- Two of these carry the hinge pin of a lifting arm, one on each side of it. Two are needed a year.
- Datum: the pin's axis, and the block's inner face, which looks at the arm. The pin is 3 mm, and runs square to that face.
- The base lies 32 mm below the axis.
- A rail 12 mm high stands on the base, its outer side 20 mm from the inner face. Beside the block it is cut back to leave the inner 10 mm free, over a length of 17 mm.
- A 5 mm steel dowel runs parallel to the pin, 26.5 mm below it, through rail and block.
- In the shut book, paper lies 9 mm above the axis.
- Load: up to about 50 N on each block, mainly along the rail, when the falling cover is caught.

The pin must stand 32 mm above the base on a foot only 10 mm thick, because the rail takes the rest. I make the block 20 mm thick above the rail, for a long bearing on the pin, and cut a 12 x 10 mm step from its outer side, so it sits over the rail as a half lap.

It is 17 mm long, filling the gap in the rail. With 50 N at the pin, 20 mm above the step, the 10 mm foot sees 1000/(10 x 17²/6) = 2.1 MPa, which MDF carries easily. The glued lap and the dowel in a 5.05 mm hole take the tilt.

The top is a half circle of 8.5 mm radius round the pin, which leaves 0.5 mm under the paper. The pin hole is 3.2 mm. Lying on its inner face, the block is routed in one setting, holes included.

CAD program (build123d, mm):

```python
"""Hinge block. Lies on its inner face, with the hinge pin at its origin."""

from build123d import *

SKIN = 0.5  # leather, cloth and paste-downs
BOARD_T = 2
COVER_T = BOARD_T + 2 * SKIN
BASE_T = 4
BASE_TOP = COVER_T + BASE_T
RAIL_W, RAIL_T = 20, 12
ARM_Z = 39
POST_W = 17
LAP = RAIL_W / 2  # half lap of hinge block and rail
DOWEL_HOLE = 5.05
DOWEL_Z = 12.5
PIN_HOLE = 3.2

height = ARM_Z - BASE_TOP
with BuildPart() as block:
    with BuildSketch():
        Circle(POST_W / 2)
        Rectangle(POST_W, height, align=(Align.CENTER, Align.MAX))
    extrude(amount=RAIL_W)
    with Locations((0, -height, RAIL_W)):
        Box(POST_W, RAIL_T, LAP, align=(Align.CENTER, Align.MIN, Align.MAX), mode=Mode.SUBTRACT)
    Hole(PIN_HOLE / 2)
    with Locations((0, DOWEL_Z - ARM_Z)):
        Hole(DOWEL_HOLE / 2)

result = block.part
```
